Your part is the black buckle on the front of a toy robot's belt. It is decoration only, but it is small enough to swallow, so it must not come off when a child picks at its edge.

With x across from the robot's middle, y forward and z up from the floor, the belt's face at x 0 stands at about y 26.8 at z 67, y 25 at z 75 and y 23.6 at z 81. It curves back to both sides. There is a hole of 2.75 mm at x 0, z 74, running straight back through a boss that ends at y 21. Engraved lines begin at x ±9.5 and should stay visible. The belt's upper edge is at z 83, and its lower edge in the middle is at about z 59.

The belt is ABS. We make 200,000 robots a year, with one buckle each.

A loose edge would give a fingernail something to lift, so the back of the buckle follows the belt's curve with a gap of only 0.05 mm. The plate is 1.75 mm thick all over and bulges with the belt.

One peg, 2.6 mm across, reaches back to y 21.2, which puts about 4 mm of it in the hole. It is cemented there, but that alone would not hold: the 0.34 N m twist of the usual toy tests puts about 99 MPa of shear on the peg, and ABS bears about 25. So the back of the plate is cemented to the belt too, with a bodied cement that fills the gap. Over its 180 mm² or so, the same twist gives less than 1 MPa. ABS suits this, since the belt is ABS too and solvent cement joins the two well. Black resin saves painting.

The outline is a shield about 16 mm wide, narrower at the bottom. It keeps clear of the engraved lines and the belt's upper edge. Seen from the front, its corners are rounded by 2 to 3 mm. The front rim stands 1.8 mm off the belt, where a sharp edge would catch a finger, so it is rounded by 0.8 mm all round. The edges lean in by 8 degrees toward the front, which frees the piece from the mould. With the rim rounded, a finger slides over it from the sides and the top. At the bottom tip the belt itself slopes by 19 degrees, so below the rounding the edge there overhangs by 11 degrees and a nail can still catch; the cement behind the plate has to hold it.

It is injection moulded, with the parting along the belt's curve.

CAD program (build123d, mm):

```python
"""Buckle. It lies where it sits on the robot, but forward is -Y here: the brief's y 25 is Y -25."""

import functools
import math
from bisect import bisect
from itertools import accumulate
from build123d import *

FRONT = Plane.XZ  # x and height; its normal points forward
UP = Plane((0, 0, 0), (0, 0, 1), (0, -1, 0))  # rows of a sculpted body rise along it
SKIN_DRAFT = 1.5
PEG_D = 2.6
BELT = [(50, 29, 29, 33.4, 4.6), (59, 29.3, 26, 29, 4.4), (67, 29.5, 23.5, 26, 3.8), (75, 29, 22, 24.2, 3.3), (81, 27, 21, 22.8, 3), (90, 26, 20.6, 22.8, 2.9)]
BUCKLE = [(0, 64.2), (4.6, 67.5), (8.3, 76), (7.4, 80.6), (0, 81.6)]
BUCKLE_Z = 74


def section(x, y0, y1, z0, z1, n, mid, slope, side):
    """The outline across X at x: y0 to y1 wide at height mid, z0 to z1 high. n: 2 an ellipse, 3 full. Both halves lean in from mid by slope, the draft."""
    y, half, edges = (y0 + y1) / 2, (y1 - y0) / 2, []
    for high in (z1 - mid, z0 - mid):
        lean = min(slope * abs(high), 0.6 * half)
        turns = [k * math.pi / 400 for k in range(401)]
        rise = [abs(math.sin(t)) ** (2 / n) if 0 < k < 400 else 0 for k, t in enumerate(turns)]
        fine = [Vector(x, y + (half - lean * r) * math.copysign(abs(math.cos(t)) ** (2 / n), math.cos(t)), mid + high * r) for t, r in zip(turns, rise)]
        run = [0, *accumulate((b - a).length for a, b in zip(fine, fine[1:]))]
        spots = [(bisect(run, s := run[-1] * k / 12) - 1, s) for k in range(1, 12)]
        points = [fine[0], *(fine[i] + (fine[i + 1] - fine[i]) * ((s - run[i]) / (run[i + 1] - run[i])) for i, s in spots), fine[-1]]
        ways = [Vector(0, -lean, way * high).normalized() * (run[-1] / 12) for way in (1, -1)]
        edges.append(Edge.make_spline(points, ways, parameters=list(range(13)), scale=False))
    return Wire([edges[side < 0], Edge.make_line((x, y0, mid), (x, y1, mid))] if side else edges)


def domed(row, depth):
    """Rows that close an end over that depth."""
    x, y0, y1, z0, z1, n = row
    y = (y0 + y1) / 2
    return [(x + depth * (1 - math.sqrt(1 - f * f)), y + (y0 - y) * f, y + (y1 - y) * f, z0 * f, z1 * f, n) for f in (0.1, 0.2, 0.3, 0.4, 0.5, 0.6, 0.7, 0.8, 0.87, 0.93, 0.97, 1)]


def even(rows, count=20):
    """Rows at even steps, on curves that pass through the given ones and never overshoot them."""
    steps = [math.hypot(b[0] - a[0], max(abs(v - u) for u, v in zip(a[1:5], b[1:5]))) for a, b in zip(rows, rows[1:])]
    rates = [[(v - u) / h for u, v in zip(a, b)] for a, b, h in zip(rows, rows[1:], steps)]
    slopes = [rates[0], *([2 * p * q / (p + q) if p * q > 0 else 0 for p, q in zip(a, b)] for a, b in zip(rates, rates[1:])), rates[-1]]
    out = []
    for i in range(count):
        s, k = i * sum(steps) / (count - 1), 0
        while k < len(steps) - 1 and s > steps[k]:
            s, k = s - steps[k], k + 1
        t, h = s / steps[k], steps[k]
        out.append([(1 + 2 * t) * (1 - t) ** 2 * a + t * (1 - t) ** 2 * h * p + t * t * (3 - 2 * t) * b + t * t * (t - 1) * h * q for a, b, p, q in zip(rows[k], rows[k + 1], slopes[k], slopes[k + 1])])
    return out


@functools.cache
def sculpt(rows, side, wall, ends):
    near = lambda table, k: (table[max(k - 1, 0)], table[min(k + 1, len(table) - 1)])
    rows = [(r[0], *(r[i] + wall * math.hypot(1, (b[i] - a[i]) / (b[0] - a[0])) * (1 if i % 2 else -1) for i in range(1, 5)), r[5]) for k, r in enumerate(rows) for a, b in [near(rows, k)]]
    for way, depth in zip((1, -1), ends):
        first, *rest = rows[::way]
        first = (first[0] + way * (wall if depth else -abs(wall) / 2), *first[1:])
        rows = ((domed(first, way * (depth - wall)) if depth else [first]) + rest)[::way]
    rows = even(rows)
    steep = [min(math.hypot(1, max(abs(b[1] - a[1]), abs(b[2] - a[2])) / (b[0] - a[0])), 4) for k in range(len(rows)) for a, b in [near(rows, k)]]
    return Solid.make_loft([section(*r, -side * max(wall, 0) * 0.4, math.tan(math.radians(SKIN_DRAFT)) * s, side) for r, s in zip(rows, steep)])


def body(rows, side=0, wall=0.0, ends=(0, 0), at=Plane.XY):
    """A smooth solid along X through rows (x, y0, y1, z0, z1, n). side: 1 or -1 gives the half above or below z = 0.
    wall: the room that far inside, which runs past open ends and the parting; negative, a skin that far outside. ends: depth of the dome that closes each end."""
    return at.location * sculpt(tuple(rows), side, wall, ends)


def upright(rows, side=0, wall=0.0, ends=(0, 0)):
    """A standing body that is alike left and right; side 1 is its front half."""
    return body([(z, -half, half, -back, front, n) for z, half, back, front, n in rows], side, wall, ends, UP)


def both(points):
    """A closed outline from its right half."""
    return [*points, *((-x, z) for x, z in points[::-1] if x)]


def prism(points, plane, start, end, radius=0.0, grow=0.0, taper=0.0):
    """An outline with rounded corners, drawn along the plane's normal from start to end; it narrows by taper, or widens if that is negative."""
    if taper < 0:
        start, end, grow, taper = end, start, grow - abs(end - start) * math.tan(math.radians(taper)), -taper
    area = sum(a[0] * b[1] - b[0] * a[1] for a, b in zip(points, [*points[1:], points[0]]))
    with BuildSketch() as outline:
        Polygon(*(points if area > 0 else points[::-1]), align=None)
        if grow:
            offset(amount=grow, kind=Kind.INTERSECTION)
        if radius:
            fillet(outline.vertices(), radius)
    face, way = plane.offset(start).location * outline.face(), plane.z_dir * (end - start)
    face = face if face.normal_at().dot(way) > 0 else -face
    return Solid.extrude_taper(face, way, taper) if taper else Solid.extrude(face, way)


def post(plane, at, start, end, d, taper=0.0):
    """A round pin, boss or hole along the plane's normal: d across at start, narrowing by taper toward end."""
    foot = Plane(plane.from_local_coords((*at, start)), plane.x_dir, plane.z_dir * math.copysign(1, end - start))
    if not taper:
        return Solid.make_cylinder(d / 2, abs(end - start), foot)
    return Solid.make_cone(d / 2, d / 2 - abs(end - start) * math.tan(math.radians(taper)), abs(end - start), foot)


def common(solid, *tools):
    """What a body shares with any of the tools."""
    return (solid & Compound(list(tools))).solids()


with BuildPart() as room:
    add(upright(BELT, 1, -0.85))  # 0.05 off the belt's face, for the cement
    add(post(FRONT, (0, BUCKLE_Z), 21.2, 30, PEG_D), mode=Mode.SUBTRACT)
with BuildPart() as buckle:
    add(common(upright(BELT, 1, -2.6), prism(both(BUCKLE), FRONT, 21.2, 31, 3.2, 0.4, 8)))
    fillet(buckle.faces().sort_by(Axis.Y)[0].edges(), 0.8)  # the front rim, which fingers meet
    add(room.part, mode=Mode.SUBTRACT)

result = buckle.part
```
